A robot's upright torso stands on a wider, flat-topped base, and the joint between them needs a trim that locates the torso's shell and hides the gap. Measure x rearward from midway between the axles, y from the centre plane, z from the floor.

The base's top is at z 227. The shell is 3 thick and 312 wide, with its front face at x -135, front corners of 8 radius and its lower edge at z 243. The torso's back meets that height at x 211, with rear corners of 13 radius. M5 threads lie 6 below the base's top at x -50 and 110, y ±142; their screws must also hold down the 3 mm base cover, which is open inside the torso from x -127 to 182 and y ±130, above the battery. Inside, posts reach y ±127. Mop water and cleaning cloths reach the joint. Production is 40 a year.

This ring has to join two surfaces that don't quite match, on all four sides, and carries little load. Printing it in PA12 gives the curved section and the screw feet in one piece without a tool.

The outside sweeps out from the shell in a hollow curve of 12 radius to a lip 2 thick, 13.5 beyond the torso. The lip stays 2 above the base and overhangs the ring's foot by 9.5. This shadow gap hides small errors in the cover's flatness.

The outside is rounded in plan to follow the torso: at the top edge 8 radius in front and 13 behind, growing to 21.5 and 26.5 at the lip. With square corners the top edge would jut 3.3 past the shell's rounded front corners and 5.4 past the torso's rear ones, and the lip would end in four sharp points that catch cloths and hands.

The ring's foot is bedded all round on a 3 mm bead of neutral-cure silicone when it is screwed down. If it lay dry on the cover, mop water could creep under it to the opening above the battery. To lift the ring again, the bead is cut with a thin blade slid in under the lip.

Behind the shell's lower edge rises an upstand 7 high and 2.5 thick, which locates the shell from inside. It ends 28 short of the back.

Four feet, 20 wide and 4 thick, reach inward to the screws. The screws stand inside the torso, out of sight, and clamp skirt and cover to the deck together. The ring's inner face is at y 150.5, well clear of the posts.

The model, in build123d:

```python
"""Skirt."""

import math
from functools import cache
from build123d import *

SKIN = 3
BEAD = 13
LIP = 7
CLEAR = {3: 3.4, 4: 4.5, 5: 5.5, 6: 6.6}
BASE_TOP = 227
TORSO_FRONT = -135
TORSO_HALF = 156
TORSO_LOW = 243
WAIST_X = 164
WAIST_Z = 358
BACK_LEAN = 9.3
HIP_LEAN = 22.3
SHELL_R = 8
FLARE = 14


def back_x(z):
    """The torso's back at height z, on its straight parts."""
    return WAIST_X + abs(z - WAIST_Z) * math.tan(math.radians(BACK_LEAN if z > WAIST_Z else HIP_LEAN))


UP = (0, 0, 1)
BEHIND = (1, 0, 0)
RIGHT = (0, 1, 0)
SIDES, ADD, CUT, KEEP = (-1, 1), Mode.ADD, Mode.SUBTRACT, Mode.INTERSECT
FAR = 1500


def outline(points):
    """A face in XY within the points, with their corners rounded."""
    corners, ends, edges = [Vector(p[0], p[1]) for p in points], [], []
    for k, p in enumerate(points):
        here, radius = corners[k], p[2] if len(p) > 2 else 0
        a, b = (corners[k - 1] - here).normalized(), (corners[(k + 1) % len(points)] - here).normalized()
        half = math.acos(max(-1, min(1, a.dot(b)))) / 2
        run = radius / math.tan(half)
        ends.append((here + a * run, here + (a + b).normalized() * (radius / math.sin(half) - radius) if radius else None, here + b * run))
    for before, (start, middle, end) in zip(ends[-1:] + ends, ends):
        if (start - before[2]).length > 1e-6:
            edges.append(Edge.make_line(before[2], start))
        if middle is not None:
            edges.append(Edge.make_three_point_arc(start, middle, end))
    return Face(Wire(edges))


def inset(points, by, closed=True):
    """The same line, moved to its left: inward, for an outline."""
    moved, last = [], len(points) - 1
    for k, p in enumerate(points):
        here = Vector(p[0], p[1])
        a, b = (here - Vector(*points[k - 1][:2])).normalized(), (Vector(*points[(k + 1) % len(points)][:2]) - here).normalized()
        if not closed:
            a, b = (b, b) if k == 0 else (a, a) if k == last else (a, b)
        shift = Vector(-a.Y - b.Y, a.X + b.X) * (by / (1 + a.dot(b)))
        radius = max(p[2] - math.copysign(1, a.cross(b).Z) * by, 0) if len(p) > 2 and p[2] else 0
        moved.append((p[0] + shift.X, p[1] + shift.Y, radius))
    return moved


def oblong(us, vs, radius=0):
    (u0, u1), (v0, v1) = sorted(us), sorted(vs)
    return [(u0, v0, radius), (u1, v0, radius), (u1, v1, radius), (u0, v1, radius)]


def span(size, middle=0):
    return middle - size / 2, middle + size / 2


def grid(u, v, middle=(0, 0)):
    return [(middle[0] + a * u / 2, middle[1] + b * v / 2) for a in SIDES for b in SIDES]


def at(point, way=UP, x_dir=None):
    """A place whose z points along way."""
    return Plane(origin=point, z_dir=way, x_dir=x_dir or (RIGHT if abs(way[0]) > 0.5 else BEHIND)).location


def on(points, z, way=UP, frame=Location()):
    return [frame * at((x, y, z), way) for x, y in points]


def prism(points, plane, start, end, edge=0):
    """The outline on a plane, from start to end along its normal, with the edges of both ends rounded."""
    start, end = sorted((start, end))
    solid = Solid.extrude(plane.offset(start) * outline(points), plane.z_dir * (end - start))
    ends = [face for face in solid.faces() if face.geom_type == GeomType.PLANE and abs(face.normal_at().dot(plane.z_dir)) > 0.999]
    return solid.fillet(edge, [e for face in ends for e in face.edges()]) if edge else solid


def upright(points, zs, mode=ADD, edge=0):
    """Feature: a plan outline (x, y) between two heights."""
    add(prism(points, Plane.XY, *zs, edge), mode=mode)


def across(points, ys, mode=ADD, edge=0):
    """Feature: a side outline (x, z) between two y."""
    add(prism(points, Plane.XZ, -ys[0], -ys[1], edge), mode=mode)


def along(points, xs, mode=ADD, edge=0):
    """Feature: a front outline (y, z) between two x."""
    add(prism(points, Plane.YZ, *xs, edge), mode=mode)


def block(xs, ys, zs, mode=ADD, radius=0):
    upright(oblong(xs, ys, radius), zs, mode)


def rounds(places, d, zs, mode=ADD):
    """Feature: a cylinder at each place, between two heights along its z."""
    low, high = sorted(zs)
    add([place * Solid.make_cylinder(d / 2, high - low, Plane.XY.offset(low)) for place in places], mode=mode)


def holes(places, d, zs):
    rounds(places, d, zs, CUT)


skirt_screws = on(grid(160, 284, (30, 0)), BASE_TOP + 4)


@cache
def make_skirt():
    rear, low = back_x(TORSO_LOW), BASE_TOP + 2
    plan = [(TORSO_FRONT, -TORSO_HALF, SHELL_R), (rear, -TORSO_HALF, BEAD), (rear, TORSO_HALF, BEAD), (TORSO_FRONT, TORSO_HALF, SHELL_R)]

    def flared(a, b):
        """Section between two faces: a hollow curve down to a thin lip, over a shadow gap."""
        out = FLARE - 0.5
        return [(a - out, low), (b + out, low), (b + out, low + 2), (b + 3, low + 5.5, 12), (b, TORSO_LOW), (a, TORSO_LOW), (a - 3, low + 5.5, 12), (a - out, low + 2)]

    with BuildPart() as skirt:
        across(flared(TORSO_FRONT, rear), span(FAR))
        along(flared(-TORSO_HALF, TORSO_HALF), span(FAR), KEEP)
        for k, (x, y, r) in enumerate(plan):  # at each corner the section turns about the middle of the torso's curve
            corner = Pos(x - math.copysign(r, x), y - math.copysign(r, y), 0) * Rot(0, 0, 180 + 90 * k)
            add(corner * prism(oblong((0, FAR), (0, FAR)), Plane.XY, 0, FAR), mode=CUT)
            add(corner * Solid.revolve(Plane.XZ * outline([(0, low), *flared(-r, r)[1:5], (0, TORSO_LOW)]), 90, Axis.Z))
        upright(inset(plan, -4), (BASE_TOP, low))  # foot, bedded in silicone
        upright(inset(oblong((TORSO_FRONT, 400), span(2 * TORSO_HALF), SHELL_R), SKIN), (TORSO_LOW, TORSO_LOW + LIP))  # lip behind the shell
        block((rear - 28, FAR), span(FAR), (TORSO_LOW, FAR), CUT)
        upright(inset(oblong((TORSO_FRONT, rear), span(2 * TORSO_HALF), 10), 5.5), (0, FAR), CUT)
        for place in skirt_screws:
            block(span(20, place.position.X), (place.position.Y * 0.94, place.position.Y * 1.07), (BASE_TOP, place.position.Z))
        holes(skirt_screws, CLEAR[5], (-5, 0))
    return skirt.part


result = make_skirt()
```
